When the door shuts, its latch and deadbolt must find a hard edge in the softwood jamb. Heights are from the handle's spindle; sideways sizes are from the middle of the door's thickness, positive toward the house.

- The latch is 24 mm high and 11 thick, centred at +24 mm. It enters by 6 mm and must be pushed in as the door closes from the house side.
- The deadbolt is 30 mm high and 9 thick, centred at −55 mm, and enters by 15 mm.
- The door may sit up to 2 mm high or low.
- The jamb's flat face runs to +28 mm, where the timber ends. Behind 41 mm of wood and 10 mm of packing is masonry.
- A push of 1,000 N toward the house may fall on either bolt.
- The door's edge passes about 4 mm off, so nothing may stand proud.
- Outdoors, 120 a year.

Stainless 304 sheet, 3 mm thick, resists rain and is laser cut, bent and countersunk without special tooling.

The plate is 220 x 26 mm. Its two windows have 3 mm of room above and below each bolt. Their house-side edge lies at 5.7 mm, just 0.2 mm behind the latch, so the shut door hardly rattles. The strip left there is 7.3 mm wide. At the deadbolt it spans 36 mm: 1,000 N × 36 / 8 over 26.6 mm³ gives at most 170 MPa, against a yield of about 205.

Softwood alone is a weak anchor. Besides two wood screws, there are 8 mm holes for wall screws on each side of the deadbolt.

A lip 36 mm wide runs to the jamb's edge and bends back by 40 degrees, so that the latch meets a ramp. All screw heads are sunk flush.

The model, in CadQuery:

```python
"""Strike plate. X is the height from the spindle; the face lies on z = 0."""

import math

import cadquery as cq

ANCHOR_D = 6
LEAF_T = 56
SCREW_D = 4.5
SCREW_HOLE_D = 5
LATCH_Z = 24
LATCH_H = 24
BOLT_Z = -55
BOLT_H = 30
STRIKE_Z, STRIKE_L, STRIKE_W, STRIKE_T, STRIKE_R = -35, 220, 26, 3, 8
STRIKE_HOLES = (-130, 60)
STRIKE_ANCHORS, STRIKE_ANCHOR_D = (-96, -14), 8  # a frame screw on each side of the deadbolt ties the plate to the wall
WINDOW_Y, WINDOW_PLAY = (-7, 5.7), 3
LIP_H, LIP_L, LIP_R, LIP_ANGLE, LIP_CORNER_R = 36, 12, 3, 40, 5
FACE = LEAF_T / 2
WINDOWS = ((LATCH_Z, LATCH_H + 2 * WINDOW_PLAY), (BOLT_Z, BOLT_H + 2 * WINDOW_PLAY))

plate = (
    cq.Workplane("XY", origin=(STRIKE_Z, 0, -STRIKE_T))
    .box(STRIKE_L, STRIKE_W, STRIKE_T, centered=(True, True, False))
    .edges("|Z")
    .fillet(STRIKE_R)
)
for z, height in WINDOWS:
    plate = plate.cut(
        cq.Workplane("XY", origin=(z, sum(WINDOW_Y) / 2, 0))
        .rect(height, WINDOW_Y[1] - WINDOW_Y[0])
        .extrude(-STRIKE_T)
    )

# the lip that pushes the latch in
bend_y = math.sin(math.radians(LIP_ANGLE))
bend_z = 1 - math.cos(math.radians(LIP_ANGLE))
lip = (
    cq.Workplane("YZ", origin=(LATCH_Z, 0, 0))
    .moveTo(STRIKE_W / 2, 0)
    .lineTo(FACE, 0)
    .tangentArcPoint(((LIP_R + STRIKE_T) * bend_y, -(LIP_R + STRIKE_T) * bend_z))
    .polarLine(LIP_L, -LIP_ANGLE)
    .polarLine(STRIKE_T, -LIP_ANGLE - 90)
    .polarLine(LIP_L, 180 - LIP_ANGLE)
    .tangentArcPoint((-LIP_R * bend_y, LIP_R * bend_z))
    .lineTo(STRIKE_W / 2, -STRIKE_T)
    .close()
    .extrude(LIP_H / 2, both=True)
    .faces(">Y")
    .edges("not |X")
    .fillet(LIP_CORNER_R)
)

result = (
    plate.union(lip)
    .copyWorkplane(cq.Workplane("XY"))
    .pushPoints([(z, 0) for z in STRIKE_HOLES])
    .cskHole(SCREW_HOLE_D, 2 * SCREW_D, 90)
    .copyWorkplane(cq.Workplane("XY"))
    .pushPoints([(z, 0) for z in STRIKE_ANCHORS])
    .cskHole(STRIKE_ANCHOR_D, 2 * ANCHOR_D, 90)
)
```
